A transformer's laminated core is insulated from its steel frame and needs one earth connection to it. This part makes that connection.

The datum is an M6 screw hole in the flat top flange of a frame channel, with y pointing toward the core. The screw's flange is 14.2 mm across. The channel is painted; the screw's serrated nut bites through the paint from below. The core's top yoke is level with the flange and its front face is at y = 29. Its sheets can be parted by 0.5 mm at y = 39, and the yoke is 90 mm high. Between flange and yoke lies a 2 mm insulating liner, which the part must cross.

Frame and core shift slightly against each other with heat, clamping and 120 Hz hum, and none of that may load the connection. The air is warm and dry. Quantity: 1,200 a year.

The 0.5 mm gap between sheets sets the thickness, and copper carries well at that gauge. The strip is 20 mm wide, laser-cut, folded and tinned, so that it stays clean against the screw's head and the core's sheets. Paint parts it from the channel's flange, so the earth path runs through the screw and its serrated nut.

One end lies flat under the screw, with a 6.6 mm hole and 10 mm of strip beyond its centre. The flat runs about 11 mm toward the core before the first bend, clear of the screw's 7.1 mm flange radius.

The strip then climbs to a bow about 14 mm high, crosses the liner and drops at y = 39, reaching 25 mm down between the sheets. Pressed there on both faces, it needs no fastener in the core. The bow is the slack: a thin strip with 2 mm bends flexes easily, so small shifts between frame and yoke bend it and don't pull on the joint.

The model, in OpenSCAD:

```openscad
// Core earth strip. The core's only earth: bolted to a clamp at the origin and tucked into the top yoke.

$fn = 96;

STACK = 110;
LINER_T = 2;
CLAMP_HOLE = 27;  // from the back of the web
CLAMP_Y = STACK / 2 + LINER_T;  // back of the web, from the core's middle
ROD_Y = CLAMP_Y + CLAMP_HOLE;

// core earth strip
STRIP_W = 20;
STRIP_T = 0.5;
STRIP_TUCK = 25;
STRIP_INSET = 10;
STRIP_END = 10;
STRIP_BOW = 14;  // its slack, which keeps the frame's loads out of it
STRIP_R = 2;
CLEAR_6 = 6.6;  // clearance hole for M6

eps = 0.01;

function heading(p, q) = atan2(q.y - p.y, q.x - p.x);
function along(a) = [cos(a), sin(a)];
function left(a) = [-sin(a), cos(a)];

// The middle line with rounded corners, shifted to its left by d.
function side(points, radius, d) =
    let (last = len(points) - 1)
    [for (i = [0 : last])
        let (
            a = i > 0 ? heading(points[i - 1], points[i]) : heading(points[0], points[1]),
            b = i < last ? heading(points[i], points[i + 1]) : a,
            turn = atan2(sin(b - a), cos(b - a)),
            r = sign(turn) * radius,
            centre = points[i] - radius * tan(abs(turn) / 2) * along(a) + r * left(a),
            steps = turn == 0 ? 0 : $fn / 4
        )
        for (k = [0 : steps])
            centre + (d - r) * left(a + turn * k / max(steps, 1))
    ];

// Section of a strip that follows a middle line, with the given inside radius at each corner.
module bent(points, thickness, radius) {
    upper = side(points, radius + thickness / 2, thickness / 2);
    lower = side(points, radius + thickness / 2, -thickness / 2);
    polygon(concat(lower, [for (i = [len(upper) - 1 : -1 : 0]) upper[i]]));
}

reach = ROD_Y - STACK / 2 + STRIP_INSET;
mid = STRIP_T / 2;
rise = STRIP_END + STRIP_R;

difference() {
    rotate([90, 0, 90])
        linear_extrude(height = STRIP_W, center = true)
            bent([
                [-STRIP_END, mid],
                [rise, mid],
                [rise + STRIP_BOW, STRIP_BOW],
                [reach, STRIP_BOW],
                [reach, -STRIP_TUCK]
            ], STRIP_T, STRIP_R);
    translate([0, 0, -eps])
        cylinder(d = CLEAR_6, h = STRIP_T + 2 * eps);
}
```
